- Job: the inner wall of a hollow side rail that carries a patrol robot's livery. It holds the rail to the tower's flat flank. One on each side, 200 a year; one shape should serve both.
- Datum: on the ground at the robot's middle; y to the rear, z up, in mm.
- Flank: its front edge leans from y -158 at z 614 to y -119 at z 701, and is a ground weld.
- Rail: top and bottom plates with their inner faces at z 699 and 616, and a rear end with its inner face at y 224. Both plates join onto this wall.
- Screws: M5, from inside the tower, at y -70, 70 and 200, z 657.5. Nobody can reach into the closed rail.
- Load: a person leans on the rail's outer edge, 107 mm from the flank, with 200 N.
- Outdoors, wet.

Because the rail is closed when it goes on, its threads must already be in this wall. Three M5 clinch nuts do that. They sit on the rail's side of the sheet, so that the screws pull them into it and not out.

Leaning gives 200 x 0.107 = 21.4 N m. The wall pivots on its lower edge, 41.5 mm below the screws, so they pull with 21.4 / 0.0415 = 520 N. Even if one screw takes it all, that is little for an M5.

The wall is a plain strip of laser-cut 2 mm 5052, 319 x 83 mm, which fits between the two plates and welds to them. Its front end stops at y -95, 24 mm behind the nearest point of the flank's weld, so that it lies flat. With the nuts on its mid-height line and no folds, the same piece serves left and right.

CAD program (CadQuery, mm):

```python
"""Rail wall. y and z run from the brief's datum, but x = 0 is the middle of the sheet's thickness: on the robot that stands at x 209 (left) and -209 (right)."""

import cadquery as cq

SKIN = 2
CLINCH = {3: (4.2, 6.3, 1.5), 4: (5.4, 7.9, 2), 5: (6.4, 8.7, 2), 6: (8.7, 11, 4)}  # self-clinching nuts: hole, body, height
RAIL_Z = (614, 701)
RAIL_BACK = 226

RAIL_SCREWS = [(y, 0) for y in (-70, 70, 200)]
RAIL_WALL_Y = (-95, RAIL_BACK - SKIN)

wall = (
    cq.Workplane("YZ", origin=(0, 0, sum(RAIL_Z) / 2))
    .moveTo(sum(RAIL_WALL_Y) / 2 - 0.2, 0)
    .rect(RAIL_WALL_Y[1] - RAIL_WALL_Y[0], RAIL_Z[1] - RAIL_Z[0] - 2 * SKIN)
    .pushPoints(RAIL_SCREWS)
    .circle(CLINCH[5][0] / 2)
    .extrude(SKIN / 2, both=True)
)

result = wall
```
